This part closes the front of a small electric actuator, holds the rod's guide bush (16 x 18 x 8 mm) and wiper (16 x 22 x 3 mm), and is the rod's forward stop, hit with up to 1.7 kN outward on a ring of 16 to 20 mm diameter. Measured inward from the body's front face, the body is tapped M25 x 1 to 6 mm, bored 23.5 mm to 12 mm, and continues at 22 mm; an M4 screw with a 2.5 mm dog comes in radially at 7 mm to stop the part from turning, wherever it ends up. Nothing may stand out of the front face, which should be plain, so the tool has to come through the 22 mm bore; 3,000 a year are needed, for dry halls with paper dust.

The stop load pulls outward, so I let a thread carry it and not the small screw. The cover is turned from 6061-T6 and anodised black. Its M25 x 1 thread is 4.5 mm long; some 3.5 full turns give about 130 mm² in shear, or 13 MPa at 1.7 kN.

Behind the thread, a 23.47 mm pilot centres the cover and its end seats on the body's step at 12 mm. Thread, pilot and bush seat are cut in one chucking, so the rod runs true to the body. Between them lies a 22.5 mm neck, from 4.5 to 8.6 mm. The dog lands there at any angle. Only 2.25 mm of wall covers the bush at that place, so the screw must be tightened lightly.

The wiper has its own 22 mm seat from the front, 1 mm ahead of the bush. A 3 mm slot, 1.5 mm deep, crosses the inner end for the driver. The bush ends flush there and blocks the slot's middle, so the driver needs two tongues, between 18 and 22 mm diameter, and not a straight blade.

CAD program (CadQuery, mm):

```python
"""Rod cover."""

import cadquery as cq

LEAD_IN = 0.5  # chamfer of bores and thread starts
EDGE = 0.3  # chamfer of small bores, spigots and outer edges
SPIGOT_PLAY = 0.03  # taken off every spigot
COVER_D, COVER_LENGTH = 25, 12
COVER_MOUTH = 16.6
COVER_THREAD_LENGTH, COVER_PILOT = 4.5, 23.5
COVER_NECK_D, COVER_NECK_END = 22.5, 8.6  # the set screw locks the cover on this neck, at any angle
COVER_SLOT, COVER_SLOT_DEPTH = 3, 1.5  # for a driver that reaches through the body's bore
WIPER_D = 22
WIPER_WIDTH = 3
BUSH_D = 18
BUSH_LENGTH = 8

pilot, seat = COVER_PILOT - SPIGOT_PLAY, COVER_LENGTH - BUSH_LENGTH
cover = (
    cq.Workplane("XY")
    .circle(COVER_D / 2)
    .extrude(COVER_THREAD_LENGTH)
    .edges("%CIRCLE")
    .chamfer(LEAD_IN)
    .faces(">Z")
    .workplane(origin=(0, 0, 0))
    .circle(COVER_NECK_D / 2)
    .extrude(COVER_NECK_END - COVER_THREAD_LENGTH)
    .faces(">Z")
    .workplane(origin=(0, 0, 0))
    .circle(pilot / 2)
    .extrude(COVER_LENGTH - COVER_NECK_END)
)
cover = cover.faces(">Z").workplane(origin=(0, 0, 0)).hole(BUSH_D, BUSH_LENGTH)
cover = cover.faces("<Z").workplane(origin=(0, 0, 0)).cboreHole(COVER_MOUTH, WIPER_D, WIPER_WIDTH, seat)
cover = cover.faces(">Z").edges().chamfer(EDGE)
cover = cover.faces("<Z").edges(cq.selectors.RadiusNthSelector(0)).chamfer(EDGE)
cover = (
    cover.faces(">Z")
    .workplane(origin=(0, 0, 0))
    .rect(COVER_SLOT, COVER_D)
    .cutBlind(-COVER_SLOT_DEPTH)
)

result = cover
```
